- Removable back of a dehydrator's fan bay. It carries motor and fan and lets in room air; it comes off so that the bay can be cleaned.
- Datum: panel centre, x across, y up.
- Bay behind it: 302 mm wide between side walls, 242.8 mm high between floor and ceiling. The casing is 340 mm wide.
- Eight ST3.5 screws go into nuts on the cabinet at x = ±158, y = ±28 and ±105.
- A stiffening rail, 300 × 48 mm, lies on the inner face, centred. Motor and fan, 0.75 kg, hang on it by two M4 screws at x = ±24, y = 0, put in from outside.
- The motor's leads are held at x = 45, y = 89.4 by a clip for a 4 mm hole.
- Intake: 2,200 mm² or more, placed so that the air cools the motor. A 12 mm test finger must not enter.
- 30,000 a year.

The panel is 0.6 mm stainless 430 from a progressive die, 336 × 241.8 mm, so it covers the bay and reaches the screws at both sides.

Its upper and lower edges turn 12 mm into the bay and keep the thin sheet straight. These lips are only 298 mm wide, which leaves 2 mm to each side wall, and 0.5 mm to floor and ceiling, so the panel drops in square and comes out freely.

Air enters through 18 upright slots of 32 × 4.5 mm, nine above the rail and nine below. Together they open 2,514 mm², and they lie within 43 mm of the centreline, so the air has to pass the motor. The nearest slot end is 30 mm from the middle, 6 mm clear of the rail.

Screw holes are 4.5 mm, wide enough for the eight fixing screws to find their nuts. The clip gets its 4 mm hole.

The part in FreeCAD (millimetres):

```python
"""Rear panel."""

import FreeCAD as App
import Part
from FreeCAD import Vector

FOOT_H = 20
T = 0.6
BEND_R = 0.6
FLANGE = 14
LIP = 12
NOTCH = 1.6
FLOOR = FOOT_H + 2 * T
CEILING = 264
LINER_X = 151
ROOM_H = CEILING - FLOOR
ROOM_Z = (CEILING + FLOOR) / 2
REAR_W, REAR_H, REAR_LIP_W = 336, ROOM_H - 1, 298  # it comes off by itself, to clean the fan bay
SUPPORT_HOLE = 4
MOTOR_SCREWS = [(-24, 0), (24, 0)]
REAR_CLIP_AT = (45, 232)
CLEAR = 4.5
THROAT = 7
REAR_SCREW_X, REAR_SCREW_ZS = LINER_X + FLANGE - THROAT, [ROOM_Z + z for z in (-105, -28, 28, 105)]  # two flank each end of the motor rail
REAR_SCREWS = [(side * REAR_SCREW_X, z) for side in (-1, 1) for z in REAR_SCREW_ZS]


def row(count, pitch):
    return [(k - (count - 1) / 2) * pitch for k in range(count)]


INTAKE_SLOTS = [(x, y) for x in row(9, 10) for y in (-46, 46)]  # over and under the motor
REAR_HOLES = [(x, z - ROOM_Z) for x, z in REAR_SCREWS] + MOTOR_SCREWS


def rounded_box(length, width, height, z, radius):
    """Box standing on z, with its bottom edges along x rounded."""
    box = Part.makeBox(length, width, height, Vector(-length / 2, -width / 2, z))
    edges = [
        e for e in box.Edges
        if abs(e.CenterOfMass.x) < 1e-6 and abs(e.CenterOfMass.z - z) < 1e-6
        and abs(e.CenterOfMass.y) > 1e-6
    ]
    return box.makeFillet(radius, edges)


def channel(length, width, leg, t, radius=BEND_R):
    """Sheet lying on z = 0, with both edges along x folded up."""
    inside = rounded_box(length, width - 2 * t, leg, t, radius)
    return rounded_box(length, width, leg, 0, radius + t).cut(inside)


def slot(x, y, length, width, height):
    """Round-ended slot along y, centred on (x, y)."""
    r = width / 2
    h = length / 2 - r
    a, b = Vector(x + r, y - h, 0), Vector(x + r, y + h, 0)
    c, d = Vector(x - r, y + h, 0), Vector(x - r, y - h, 0)
    outline = Part.Wire([
        Part.LineSegment(a, b).toShape(),
        Part.Arc(b, Vector(x, y + h + r, 0), c).toShape(),
        Part.LineSegment(c, d).toShape(),
        Part.Arc(d, Vector(x, y - h - r, 0), a).toShape(),
    ])
    return Part.Face(outline).extrude(Vector(0, 0, height))


holes = [Part.makeCylinder(CLEAR / 2, LIP, Vector(x, y, 0)) for x, y in REAR_HOLES]
clip_hole = Part.makeCylinder(
    SUPPORT_HOLE / 2, LIP, Vector(REAR_CLIP_AT[0], REAR_CLIP_AT[1] - ROOM_Z, 0)
)
slots = [slot(x, y, 32, 4.5, LIP) for x, y in INTAKE_SLOTS]
notch_w = REAR_W - REAR_LIP_W
notches = [
    Part.makeBox(
        notch_w, 2 * NOTCH, LIP,
        Vector(sx * REAR_W / 2 - notch_w / 2, sy * REAR_H / 2 - NOTCH, 0),
    )
    for sx in (-1, 1)
    for sy in (-1, 1)
]

result = channel(REAR_W, REAR_H, LIP, T).cut(holes + [clip_hole] + slots + notches)
Part.show(result)
```
